Needed: the back cover of the joint unit that swings a robot hand's thumb. The unit sits inside the palm, close between two others, and has a long motor. Datum: output axis, z toward the output, millimetres.

- Body face at z −6.2, outline x −7.5 to 26.5, y ±9.8.
- Motor: 12 diameter at (19.65, −0.58), tail at z −15.8, solder tags to −17.3.
- Board sockets face straight back: x −2.3 to 14.1, y −7.6 to −1.5. Plugs are pushed in along z after the cover is on.
- Board: lies in the body, just inside its face. The parts on its back need room to z −9.5, over x −5 to 14.2 and y ±7.7 (±4.9 below x −2.4). Two leads run from it to the motor's tags.
- Body dowels: 1 diameter, 3 proud, at (−6.45, 0) and (25.2, −5.3).
- M1.6 x 8 cap screws, heads 3 across, at (−5.1, ±7.6) and (24.5, ±7.6); they need at least 2 mm of thread in the body.
- Room: y ±10.2, back to z −22.
- No outside load. Dry, indoors. 100 a year.

With no outside load, this cover is a thin shell round a long motor, milled from 6061.

The main wall ends at z −11.5. That is 5.3 mm under the screw heads near the output and leaves 2.7 mm of an 8 mm screw in the body. The motor goes much deeper, so a hump carries on to −18.75, with the motor's bore to −15.9 and a pocket for tags and leads to −17.8. The floor left is about 0.95 mm.

The motor's far side reaches x 25.7, past the line of the end screws. The hump therefore runs out to the case's end at 26.5, which leaves 0.8 mm of wall, and is notched at both corners with a 1.7 mm radius. The screw heads sit in these notches on a ledge at −11.75, where a driver reaches them.

Over the sockets I cut a window through the wall and take the hump away beside it, so that plugs and fingertips can get in from behind.

The model, in CadQuery:

```python
"""Rear cover swing."""

import math
import cadquery as cq

THREADS = {1.6: (0.35, 1.8, 3, 1.5, 3.4), 2: (0.4, 2.2, 3.8, 1.5, 4.2), 2.5: (0.45, 2.8, 4.5, 2, 5), 3: (0.5, 3.4, 5.5, 2.5, 6), 4: (0.7, 4.3, 7, 2.5, 7.3)}
SMALL = 1.6
NEAR, FAR, HALF = -7.5, 26.5, 9.8
NOSE_R, TAIL_R = 3, 1
SEAM, TOP = 6.2, 13.75
REAR_FACE = -11.5
REAR_LEDGE = -11.75
HUMP_FROM, HUMP_TO, HUMP_R = 8.5, 22.4, 6
SCREW_Y, NOSE_SCREW_X, LEDGE_SCREW_X = 7.6, -5.1, 24.5
NOSE_SCREWS = [(NOSE_SCREW_X, side * SCREW_Y) for side in (1, -1)]
LEDGE_SCREWS = [(LEDGE_SCREW_X, side * SCREW_Y) for side in (1, -1)]
MODULE = 0.3
STAGES = ((41, 9), (36, 8), (36, 8), (32, 8))  # teeth of the wheel and of its pinion
STAGE_ANGLES = (16, -49, 61, -35)  # from each wheel to the pinion that drives it
DOWEL_L = 6
REAR_DOWELS = [(-6.45, 0), (25.2, -5.3)]
PIN_BORE = 1.05
PIN_MOUTH = 1.5
END_PLAY = 0.1
AXLES = [(0, 0)]
for teeth, angle in zip(STAGES, STAGE_ANGLES):
    centres = MODULE * sum(teeth) / 2
    AXLES.append((AXLES[-1][0] + centres * math.cos(math.radians(angle)), AXLES[-1][1] + centres * math.sin(math.radians(angle))))
MOTOR_AT = AXLES[-1]
MOTOR_L = 15
MOTOR_FACE = 4.2
MOTOR_BORE = 12.06
MOTOR_REAR, SWING_MOTOR_MORE = MOTOR_FACE - MOTOR_L, 5
REAR_ROOM = -9.5
LEAD_ROOM = -12.8
AXIAL_SOCKET_Y = -5
WINDOW = (-2.4, 14.2)


def outline(*corners):
    """A polygon; a corner's third number is its radius."""
    points = [c[:2] for c in corners]
    sketch = cq.Sketch().polygon([*points, points[0]])
    for x, y, *radius in corners:
        if radius:
            sketch = sketch.vertices(cq.selectors.NearestToPointSelector((x, y, 0))).fillet(radius[0]).reset()
    return sketch


def panel(x0, x1, y0, y1, *radius):
    return outline((x0, y0, *radius), (x1, y0, *radius), (x1, y1, *radius), (x0, y1, *radius))


def both_sides(*corners):
    """An outline that is symmetric about the x axis."""
    return outline(*[(x, -y, *radius) for x, y, *radius in corners], *reversed(corners))


def pad(sketch, z0, z1):
    """An extrusion between two heights."""
    return cq.Workplane("XY", origin=(0, 0, z0)).placeSketch(sketch).extrude(z1 - z0)


def discs(d, centres, z0, z1):
    return cq.Workplane("XY", origin=(0, 0, z0)).pushPoints(centres).circle(d / 2).extrude(z1 - z0)


def clear(thread):
    return THREADS[thread][1]


def counterbore(thread):
    return THREADS[thread][4]


def pin_hole(d, at, mouth, depth):
    """A blind hole down along z with a spotted mouth"""
    sink = (PIN_MOUTH - d) / 2 / math.tan(math.radians(59))
    return (
        cq.Workplane("XZ", origin=(*at, mouth))
        .polyline([(0, 0), (PIN_MOUTH / 2, 0), (d / 2, -sink), (d / 2, -depth), (0, -depth)])
        .close()
        .revolve(360, (0, 0, 0), (0, 1, 0))
    )


def case_outline():
    return both_sides((NEAR, HALF, NOSE_R), (FAR, HALF, TAIL_R))


def ledge_outline():
    return both_sides((HUMP_TO, HALF), (FAR, HALF, TAIL_R))


def tail_outline():
    """The hump over the swing's longer motor, notched for the ledge screws"""
    r = counterbore(SMALL) / 2
    return both_sides((HUMP_FROM, HALF, HUMP_R), (LEDGE_SCREW_X - r, HALF), (LEDGE_SCREW_X - r, SCREW_Y - r, r), (FAR, SCREW_Y - r))


more = SWING_MOTOR_MORE

x0, x1 = WINDOW
cover = (
    pad(case_outline(), REAR_FACE, -SEAM)
    .union(pad(tail_outline(), -TOP - more, REAR_FACE))
    .union(pad(ledge_outline(), REAR_LEDGE, REAR_FACE))
)

# Rooms of the board's parts, the motor's tail and its leads
cover = (
    cover
    .cut(pad(both_sides((-5, 4.9, 1.1), (x0, 4.9, 1), (x0, 7.7, 1.1), (x1, 7.7, 1.1)), REAR_ROOM, -SEAM))
    .cut(discs(MOTOR_BORE, [MOTOR_AT], MOTOR_REAR - more - END_PLAY, -SEAM))
    .cut(pad(both_sides((HUMP_FROM + 1, 4.5, 1.6), (13.8, HALF - 1, 1.6), (HUMP_TO - 1, HALF - 1, 1.6)), LEAD_ROOM - more, -SEAM))
)
for spot in REAR_DOWELS:
    cover = cover.cut(pin_hole(PIN_BORE, spot, -SEAM, DOWEL_L / 2 + END_PLAY))

cover = (
    cover
    .cut(pad(panel(x0, x1, -7.7, AXIAL_SOCKET_Y + 3.6, 1.1), -TOP, -SEAM))
    .cut(pad(panel(x0, x1, -HALF - 2, AXIAL_SOCKET_Y + 3.6, 1.6), -TOP - more, REAR_FACE))
    .cut(discs(clear(SMALL), NOSE_SCREWS + LEDGE_SCREWS, -TOP, -SEAM))
)

result = cover
```
